This upper half of a glycol brake-fluid reservoir must hold 40 mL below a rubber diaphragm whose fold takes up 11 mL. From a datum on the lower half's inlet axis, the two halves join for good on a plane 10 mm up that rises forward at 20°; the lower half's rim there follows a neck of 5 mm radius at the axis and 11 mm radius 28 mm along, then an oval cup about 46 mm wide and 52 mm long, centred 47 mm along. On top, the diaphragm's rim is 49 mm across and needs a flat mouth, and a screw cap of 51.2 mm bore has a thread of 4 mm pitch, 0.9 mm high. The mouth must stay below 80 mm; 50,000 a year, -40 to 100 °C with peaks of 120 °C.

The fluid level should show through the wall, so I use natural polypropylene, which also stands glycol fluid. It must be a heat-stabilised impact copolymer: plain homopolymer turns brittle near 0 °C, and without a stabiliser it ages fast at 100 °C. It is injection moulded, with one core through the mouth and one under the neck.

The cup is 49 mm across at the mouth, with a 2.2 mm wall and 2° of taper. About 40 mm of height at a mean inside radius of 21.6 mm gives 58 mL; less the diaphragm's 11 mL, 47 mL remain. The cup leans forward by 8°.

The underside is cut on the sloping plane and carries half of the neck's round passage. A flange 1.2 mm outside the skin lets a welding nest press there, and a rib 0.8 mm high melts into the lower half.

The top 10 mm of the outside is cylindrical, so that the thread has one diameter. The thread is 0.9 mm high with 1.5 turns, and leaves 0.2 mm of radial play to the cap.

CAD program (CadQuery, mm):

```python
"""Reservoir."""

from math import acos, cos, hypot, pi, radians, sin, sqrt, tan
import cadquery as cq

WALL = 2.2
DRAFT = 1
FOOT_T = 2.5
NECK_Z, NECK_ANGLE, NECK_L, NOSE_R, SUMP_R = 10, 20, 28, 5, 11
WELD_LIP, MELT_H, BEAD_ROOM = 1.2, 0.8, 0.4  # no mould here draws a slanting core, so two halves are welded along the neck
TANK_X, TANK_Z, TANK_LEAN = 43, 21, 8
TANK_D, TANK_H, TANK_DRAFT = 49, 44, 2
THREAD_START, THREAD_PITCH, THREAD_TURNS = 36, 4, 1.5
THREAD_H = 0.9
THREAD_TIP = 0.9
THREAD_FLANK = 30
TANK = cq.Plane(cq.Location((TANK_X, 0, TANK_Z), (0, 1, 0), TANK_LEAN))
SEAM = cq.Plane(cq.Location((0, 0, NECK_Z), (0, 1, 0), -NECK_ANGLE))  # the reservoir's hot-plate weld
NECK = cq.Plane(SEAM.location * cq.Location((0, 0, -0.8), (0, 1, 0), 3))  # a little under the seam, so that the neck's core draws


def slope(angle):
    return tan(radians(angle))


def above(plane, offset=0):
    """All the space on the normal's side of a plane."""
    return cq.Workplane(plane).workplane(offset=offset).rect(400, 400).extrude(400)


def ridged(width, height, draft):
    """A section whose top falls away from the middle by the draft."""
    eave = height - width / 2 * slope(draft)
    return [(-width / 2, 0), (width / 2, 0), (width / 2, eave), (0, height), (-width / 2, eave)]


def thread(tip, way, start):
    """The cap's coarse thread: its crest at the radius tip."""
    depth = THREAD_H + 0.4
    crest, root = THREAD_TIP / 2, THREAD_TIP / 2 + depth * slope(THREAD_FLANK)
    path = cq.Wire.makeHelix(THREAD_PITCH, THREAD_PITCH * THREAD_TURNS, tip, cq.Vector(0, 0, start))
    section = [(0, crest), (way * crest * slope(5), -crest), (way * depth, -root), (way * depth, root)]
    return (
        cq.Workplane("XZ")
        .polyline([(tip + x, start + z) for x, z in section])
        .close()
        .sweep(cq.Workplane(obj=path), isFrenet=True)
    )


def tank(wall=0):
    """The cup, or with a wall the room inside it."""
    r = TANK_D / 2 - wall
    return (
        cq.Workplane(cq.Plane(TANK.origin, TANK.xDir, TANK.yDir * -1))
        .polyline([(0, -TANK_Z), (r - (TANK_H + TANK_Z) * slope(TANK_DRAFT), -TANK_Z), (r, TANK_H), (0, TANK_H)])
        .close()
        .revolve(360, (0, 0, 0), (0, 1, 0))
    )


def hood(wall=0):
    """The round neck that widens from the foot into the cup."""
    near, far = NOSE_R - wall, SUMP_R - wall
    touch = acos((near - far) / NECK_L)
    nose = (touch + pi) / 2
    return (
        cq.Workplane(NECK)
        .moveTo(-near, 0)
        .threePointArc((near * cos(nose), near * sin(nose)), (near * cos(touch), near * sin(touch)))
        .lineTo(NECK_L + far * cos(touch), far * sin(touch))
        .threePointArc((NECK_L + far * cos(touch / 2), far * sin(touch / 2)), (NECK_L + far, 0))
        .close()
        .revolve(360, (0, 0, 0), (1, 0, 0))
    )


def hood_room():
    """The passage inside the neck; its nose leans with the cup, so that the core draws."""
    lean = radians(TANK_LEAN + 2 * DRAFT)
    nose = cq.Plane(SEAM.toWorldCoords((WALL + 0.3 - NOSE_R, 0, 0)), (0, 1, 0), (cos(lean), 0, -sin(lean)))
    return hood(WALL).intersect(above(nose))


def seam_outline(wall):
    """Cup and neck on the seam, that far inside their skin."""
    height = (SEAM.origin - TANK.origin).dot(SEAM.zDir) / TANK.zDir.dot(SEAM.zDir)
    middle, slant, cone = TANK.origin + TANK.zDir * height, radians(NECK_ANGLE + TANK_LEAN), slope(TANK_DRAFT)
    r = TANK_D / 2 - wall - (TANK_H - height) * cone
    x = SEAM.toLocalCoords(middle).x + r * cone * tan(slant) / cos(slant)
    long = r / cos(slant)

    # The neck's side is a line at the distance near from the origin, square to side
    near, corner = NOSE_R - wall, 3 - wall
    c = (NOSE_R - SUMP_R) / NECK_L
    side = cq.Vector(c, sqrt(1 - c * c), 0)

    def rounding(t):
        """The cup's normal at the ellipse's parameter t, and the centre of a corner arc that touches it there."""
        size = hypot(r * cos(t), long * sin(t))
        normal = cq.Vector(r * cos(t) / size, long * sin(t) / size, 0)
        return normal, cq.Vector(x + long * cos(t), r * sin(t), 0) + normal * corner

    # Halve the range until the corner arc touches the neck's side too
    low, high = pi / 2, pi
    for _ in range(60):
        t = (low + high) / 2
        if rounding(t)[1].dot(side) > near + corner:
            low = t
        else:
            high = t
    normal, centre = rounding(t)

    nose = side * near
    on_neck = centre - side * corner
    on_arc = centre - (side + normal).normalized() * corner
    on_cup = centre - normal * corner

    def across(p):
        return cq.Vector(p.x, -p.y, 0)

    def cup_arc(start, end):
        return cq.Edge.makeEllipse(
            long, r, cq.Vector(x, 0, 0), cq.Vector(0, 0, 1), cq.Vector(1, 0, 0), angle1=start, angle2=end, sense=1
        )

    angle = t * 180 / pi
    outline = cq.Wire.assembleEdges(
        [
            cup_arc(0, angle),
            cq.Edge.makeThreePointArc(on_cup, on_arc, on_neck),
            cq.Edge.makeLine(on_neck, nose),
            cq.Edge.makeThreePointArc(nose, cq.Vector(-near, 0, 0), across(nose)),
            cq.Edge.makeLine(across(nose), across(on_neck)),
            cq.Edge.makeThreePointArc(across(on_neck), across(on_arc), across(on_cup)),
            cup_arc(360 - angle, 360),
        ]
    )
    return cq.Face.makeFromWires(outline, []).moved(SEAM.location)


def weld_flange(side, way):
    """A plate above (side 1) or below (-1) the seam, drawn along way. The welder's nest presses on its rim, and the hot plate melts the rib that it carries."""

    def drawn(wall, length):
        return cq.Solid.extrudeLinear(seam_outline(wall), way * length)

    rib = cq.Workplane(obj=drawn(-BEAD_ROOM / 2, 2 * MELT_H)).cut(drawn(WALL - BEAD_ROOM, 2 * MELT_H))
    return (
        cq.Workplane(cq.Plane(SEAM.toWorldCoords((0, 0, side * MELT_H)), (0, 1, 0), SEAM.xDir * side))
        .polyline(ridged(TANK_D + 2 * WALL, FOOT_T, DRAFT))
        .close()
        .extrude(2 * TANK_D, both=True)
        .intersect(drawn(-WELD_LIP, 3 * FOOT_T))
        .union(rib)
    )


# The mouth is cylindrical under the cap's thread
mouth = (
    cq.Workplane(TANK)
    .workplane(offset=THREAD_START - THREAD_PITCH / 2)
    .circle(TANK_D / 2)
    .extrude(TANK_H - THREAD_START + THREAD_PITCH / 2)
)

cup = (
    tank()
    .union(hood())
    .intersect(above(SEAM, MELT_H + 1))
    .union(weld_flange(1, TANK.zDir))
    .union(mouth)
    .union(cq.Workplane(obj=thread(TANK_D / 2 + THREAD_H, -1, THREAD_START).val().moved(TANK.location)))
    .cut(tank(WALL))
    .cut(hood_room())
)

result = cup
```
